- Supports the skins of a drone's left wing outboard of its motor boom and passes their lift to the spar. Datum: the panel's root trailing edge; x outboard, y aft, z up.
- Room: from a rib face at x 324 to the tip's spigot at x 1014. The section is Clark Y, chord 250 shrinking to 174, with the skins' inner faces 0.6 inside it. The trailing edge runs forward 33 in 1,020.
- A 16 mm carbon spar lies at y -145, z 5.8 and ends at x 900. It must be free to slide, since skins and carbon grow differently.
- From x 525 the skins stop 45 ahead of the trailing edge, to make room for the aileron. From x 530 a wooden web fills the section 45 to 53 ahead of that edge.
- A servo, 30 × 30 × 10, sits on the underside at x 603 to 633, y about -128 to -98, with a loop of lead inboard of it. Its frame is bonded inside the skin at x 583 to 645, y -133 to -80. The lead arrives from x 324 at y -112.
- Lift at 3 g is about 110 N. As light as possible; 100 a year.

Thin skins need support nearly everywhere but little strength: 110 N over 575 mm of 16 mm spar is only 0.012 MPa. Rigid foam, risen in a shut mould, gives the tapered wing section directly, and pins form its long holes.

The spar runs in a 16.2 mm bore that continues to x 903, so it can slide and never meets a foam floor.

The rest is about removing mass. Ahead of the spar a tapering hollow follows the skins and leaves a foam wall of about 3 mm. Behind it, ten pockets open underneath, each 50 mm long at the mouth with 6 mm ribs between neighbours and about 3 mm of foam under the top skin. Four lie inboard of the servo and six outboard.

The servo's pocket runs from x 555 to 649, longer than the servo, for its frame and the loop of lead. A 6 mm channel brings the lead in, with 3° of draft to leave the mould. The ten pockets and the servo's pocket have the same draft: with square walls, up to 22 mm deep, the ribs would tear as the foam comes out. All eleven narrow upward from their mouths, so that the ribs keep at least their 6 mm, and reach about 8 mm at the deepest roof. The servo's pocket loses under 0.7 mm a side, less than the 1 mm it has behind the servo's frame. Inboard of the wooden web the foam stops 20 mm short of the trailing edge, where it would be too thin to handle.

The model, in CadQuery:

```python
"""Left outer core."""

import math
import cadquery as cq

GLUE = 0.1
ROOT_X = 100
WING_EDGE = (618, 231)
SKIN = 0.6
EDGE = 0.8
CLARK_TOP = [(70, 6.0), (61, 7.3), (51, 8.3), (41, 8.85), (31, 8.9), (20, 8.2), (12, 6.7), (6, 4.75), (2.5, 2.9), (0.7, 1.4)]
CLARK_UNDER = [(0.7, -1.15), (2.5, -2.0), (6, -2.55), (12, -2.8), (20, -2.79)]
WING_LENGTH, ROOT_CHORD, TIP_CHORD = 1020, 286, 173
EDGE_FORWARD = 33  # of the trailing edge, at the tip
TIP_SPIGOT = 6
AILERON_FROM, AILERON_CHORD, AILERON_SERVO = 525, 44, 600
HINGE_GAP = 1
WEB = 8
CORE_AFT = -20
CORE_GAP = 0.5
CORE_DRAFT = 3  # on a core's grooves and pockets
CORE_MOUTH = -5  # just under the foam behind the spar; the pockets have their full size at this height
SERVO_CHANNEL, SERVO_POCKET = (6, 8), (-45, 49, -79, 7.5)  # width and top; from and to about the servo's arm, rear edge, top
CORE_WALL, CORE_HOLLOW_FROM, CORE_PIN = 3.2, 0.07, 20  # foam left round the hollow in a core's nose; the share of the chord where that begins; how far its pin stands out
CORE_POCKET, CORE_RIB, CORE_POCKETS = 50, 6, (4, 6)  # behind the spar: length, the rib between two, and how many inboard and outboard of the servo
SPAR_AT = (-145, 5.8)
SPAR_D = 16
SPAR = (12, 900)
TUBE_PLAY = 1.5  # at a tube's sliding end
BOOM_RIB = 28
BOOM_PLUG_Y = 506
BOOM_X = 410

CUT = -AILERON_CHORD - HINGE_GAP  # where the skins end ahead of the control surface
OUTER_CORE = BOOM_X - ROOT_X + BOOM_RIB / 2 + 2 * CORE_GAP, WING_LENGTH - TIP_SPIGOT - GLUE
CHANNEL_Y = BOOM_PLUG_Y - WING_EDGE[0]


def curve(xs, ys):
    """A smooth function through the points that never overshoots them."""
    rates = [(q - p) / (b - a) for a, b, p, q in zip(xs, xs[1:], ys, ys[1:])]
    slopes = [rates[0], *(2 * p * q / (p + q) if p * q > 0 else 0 for p, q in zip(rates, rates[1:])), rates[-1]]

    def value(x):
        k = min(max(sum(a <= x for a in xs) - 1, 0), len(xs) - 2)
        h = xs[k + 1] - xs[k]
        t = (x - xs[k]) / h
        return (1 + 2 * t) * (1 - t) ** 2 * ys[k] + t * (1 - t) ** 2 * h * slopes[k] + t * t * (3 - 2 * t) * ys[k + 1] + t * t * (t - 1) * h * slopes[k + 1]

    return value


def inward(points, inset):
    """An anticlockwise run of points, less its two ends, moved in by inset."""
    points = [cq.Vector(*p) for p in points]
    moved = []
    for before, here, after in zip(points, points[1:], points[2:]):
        a, b = here - before, after - here
        way = (a * (1 / a.Length**2) + b * (1 / b.Length**2)).normalized()
        moved.append(here + cq.Vector(-way.y, way.x) * inset)
    return moved


# The wing's own x runs outboard, y aft and z up, from the root's trailing edge.
def chord_at(x):
    return ROOT_CHORD + (TIP_CHORD - ROOT_CHORD) * x / WING_LENGTH


def edge_at(x):
    return -EDGE_FORWARD * x / WING_LENGTH


def flank(side, y, inset=0.0):
    """On the straight run to the trailing edge, on top (1) or underneath (-1)."""
    share, height = CLARK_TOP[0] if side > 0 else CLARK_UNDER[-1]
    slope = abs(height) / (100 - share)
    return y, side * (EDGE - y * slope - inset * math.hypot(1, slope))


def nose(chord, inset=0.0):
    def spot(share, height):
        return (share / 100 - 1) * chord, height / 100 * chord + math.copysign(EDGE, height) * min(share / 12, 1)

    return inward([(0, EDGE), *(spot(*p) for p in CLARK_TOP), (-chord, 0), *(spot(*p) for p in CLARK_UNDER), (0, -EDGE)], inset)


def foil(x, inset=0.0, aft=0.0):
    """The wing's section at x, cut off square at aft."""
    points = nose(chord_at(x), inset)
    first, last = points[0], points[-1]
    top = cq.Vector(*flank(1, max(aft, first.x + 1), inset))
    under = cq.Vector(*flank(-1, max(aft, last.x + 1), inset))
    return (
        cq.Workplane("YZ", origin=(x, edge_at(x), 0))
        .moveTo(top.x, top.y)
        .lineTo(first.x, first.y)
        .spline(points, tangents=[(first - top).normalized(), (under - last).normalized()])
        .lineTo(under.x, under.y)
        .close()
        .val()
    )


def body(start, end, inset=0.0, aft=0.0):
    return cq.Workplane(obj=cq.Solid.makeLoft([foil(x, inset, aft) for x in (start, end)], True))


def spar_bore(start, end):
    return cq.Workplane("YZ", origin=(start, *SPAR_AT)).circle(SPAR_D / 2 + GLUE).extrude(end - start)


def channel(x, y, width, top, draft=CORE_DRAFT):
    """A groove along a core, open underneath, with draft all round."""
    length, depth = x[1] - x[0], top + 20
    spread = 2 * depth * math.tan(math.radians(draft))
    return (
        cq.Workplane("XY", origin=(sum(x) / 2, y, top))
        .rect(length, width)
        .workplane(offset=-depth)
        .rect(length + spread, width + spread)
        .loft()
    )


def pocket(x, y, top):
    """A pocket that fills x and y at its mouth, and narrows upward by the draft."""
    taper = (top - CORE_MOUTH) * math.tan(math.radians(CORE_DRAFT))
    return channel((x[0] + taper, x[1] - taper), sum(y) / 2, y[1] - y[0] - 2 * taper, top)


def core_hollow(x, rear):
    """Lightens a core ahead of its tubes; it follows the skins, and narrows outboard."""
    top, under, wall = curve(*zip(*CLARK_TOP[::-1])), curve(*zip(*CLARK_UNDER)), SKIN + GLUE + CORE_WALL - EDGE / 4
    sections = []
    for end, draft in zip(x, (0, 2)):
        chord = chord_at(end)
        lead = edge_at(end) - chord
        last = 100 * (rear - draft - lead) / chord
        shares = [100 * CORE_HOLLOW_FROM + f * (last - 100 * CORE_HOLLOW_FROM) for f in (1, 0.55, 0.22, 0)]
        roof = [(lead + share / 100 * chord, top(share) / 100 * chord - wall) for share in shares]
        floor = [(roof[-1][0], under(shares[-1]) / 100 * chord + wall), (roof[0][0], flank(-1, roof[0][0] - edge_at(end), wall + EDGE / 2)[1])]
        section = cq.Sketch().polygon([*roof, *floor, roof[0]]).vertices().fillet(2)
        sections.append(section.moved(cq.Location(cq.Vector(0, 0, end))))
    return cq.Workplane("YZ").placeSketch(*sections).loft(ruled=True)


def outer_core_hollow():
    return core_hollow((OUTER_CORE[0] - CORE_PIN, OUTER_CORE[1] + 1), SPAR_AT[0] - SPAR_D / 2 - 1.5 * CORE_WALL)


def outer_core_grooves():
    """For the servo, for its lead with a loop of slack, and for lightness."""
    (start, end, rear, top), pitch = SERVO_POCKET, CORE_POCKET + CORE_RIB
    pockets = [first + k * pitch for first, count in zip((OUTER_CORE[0] + CORE_RIB, AILERON_SERVO + end + CORE_RIB), CORE_POCKETS) for k in range(count)]
    under_skin = body(*OUTER_CORE).translate((0, 0, -SKIN - 2 * GLUE - CORE_WALL))
    grooves = channel((OUTER_CORE[0] - 1, AILERON_SERVO), CHANNEL_Y, *SERVO_CHANNEL)
    grooves = grooves.union(pocket((AILERON_SERVO + start, AILERON_SERVO + end), (SPAR_AT[0], rear), top))
    for x in pockets:
        y = SPAR_AT[0] + SPAR_D / 2 + CORE_RIB - 2, edge_at(x) + CUT - WEB - CORE_RIB
        grooves = grooves.union(pocket((x, x + CORE_POCKET), y, 30).intersect(under_skin))
    return grooves


def aileron_space():
    """Along the trailing edge, from the aileron's inboard end."""
    depth = WEB + GLUE - CUT
    return (
        cq.Workplane(cq.Plane((AILERON_FROM, edge_at(AILERON_FROM), 0), (WING_LENGTH, -EDGE_FORWARD, 0), (0, 0, 1)))
        .center((WING_LENGTH - 1) / 2, -depth / 2)
        .rect(WING_LENGTH + 1, depth)
        .extrude(20, both=True)
    )


def make_left_outer_core():  # slides on the spar and bears on it
    return (
        body(*OUTER_CORE, SKIN + GLUE, CORE_AFT)
        .cut(aileron_space())
        .cut(spar_bore(OUTER_CORE[0] - 1, SPAR[1] + 2 * TUBE_PLAY))
        .cut(outer_core_grooves())
        .cut(outer_core_hollow())
    )


result = make_left_outer_core()
```
